Two hundred a year are needed of the part that carries a track sprocket's bearing outside a robot's 2 mm side plate and joins the reducer to that plate inside. Measured outwards from the plate's inner face, a 6004 bearing (42 x 12 mm) sits from 9 to 21 mm, a 30 x 47 x 7 mm shaft seal comes outside it, and a rotating hub flange starts at 33 mm; inside, the reducer has a 55 mm spigot, 2.5 mm high, and four M6 threads, 12 mm deep, on a 65 mm circle, with screws entering from outside the plate. The bearing carries 2.2 kN radially in wet grit, and a 25 mm shaft collar passes inboard of it.

Bearing, seal and reducer must share one axis, so this is a turned part, in 6061 aluminium and anodised against the wet. The bearing and seal seats are cut from the nose end in one chucking, which keeps them true to each other.

The nose is 52 mm across and ends at 32 mm, 1 mm short of the hub. That leaves 5 mm of wall round the bearing and 2.5 mm round the seal. The bearing presses on its seat with only 2,220 / (42 x 12) = 4.4 MPa. It rests on a shoulder with a 36 mm bore, and a circlip in a 44.5 mm groove holds it.

Behind the plate, an 80 x 8 mm flange has a recess 3 mm deep for the spigot. Four 6.6 mm holes let the same screws clamp plate, housing and reducer; their 10 mm heads clear the nose by 1.5 mm.

The model, in CadQuery:

```python
"""Bearing housing. Origin: on the side plate's inner face. It takes the reducer's spigot behind, and the 6004 and its seal in its nose."""

import math
import cadquery as cq

CLEAR = {3: 3.4, 4: 4.5, 5: 5.5, 6: 6.6, 8: 9}  # ISO 273 medium
LEAD_IN = 0.5
MAIN_BEARING = (20, 42, 12)
SEAL = (30, 47, 7)  # DIN 3760 AS
HOUSING_D, HOUSING_FLANGE, NOSE_D, NOSE_L = 80, 8, 52, 32
HOUSING_BORE, SEAT_START, SEAL_DEPTH, SPIGOT_RECESS = 36, 9, SEAL[2] + 0.5, 3
CLIP_GROOVE_D = 44.5
CLIP_GROOVE_W = 1.85
SPIGOT_D = 55
CASE_PCD = 65


def polar(r, angle):
    return r * math.cos(math.radians(angle)), r * math.sin(math.radians(angle))


def circle_of(pcd, count, start=0):
    return [polar(pcd / 2, start + 360 * k / count) for k in range(count)]


def level(z):
    return cq.Workplane("XY", origin=(0, 0, z))


CASE_HOLES = circle_of(CASE_PCD, 4, 45)

housing = (
    cq.Workplane("XY")
    .circle(HOUSING_D / 2)
    .extrude(-HOUSING_FLANGE)
    .copyWorkplane(level(0))
    .circle(NOSE_D / 2)
    .extrude(NOSE_L)
    .faces(">Z")
    .edges()
    .chamfer(LEAD_IN)
    .copyWorkplane(level(NOSE_L))
    .hole(HOUSING_BORE)
    .copyWorkplane(level(NOSE_L))
    .cskHole(SEAL[1], SEAL[1] + 2 * LEAD_IN, 90, SEAL_DEPTH)
    .copyWorkplane(level(NOSE_L - SEAL_DEPTH))
    .cskHole(MAIN_BEARING[1], MAIN_BEARING[1] + 2 * LEAD_IN, 90, NOSE_L - SEAL_DEPTH - SEAT_START)
    .copyWorkplane(level(-HOUSING_FLANGE))
    .circle(SPIGOT_D / 2)
    .cutBlind(SPIGOT_RECESS)
    .faces("<Z")
    .edges(cq.selectors.RadiusNthSelector(0))
    .chamfer(LEAD_IN)
    .copyWorkplane(level(SEAT_START + MAIN_BEARING[2]))
    .circle(CLIP_GROOVE_D / 2)
    .cutBlind(CLIP_GROOVE_W)
    .copyWorkplane(level(0))
    .pushPoints(CASE_HOLES)
    .hole(CLEAR[6])
)

result = housing
```
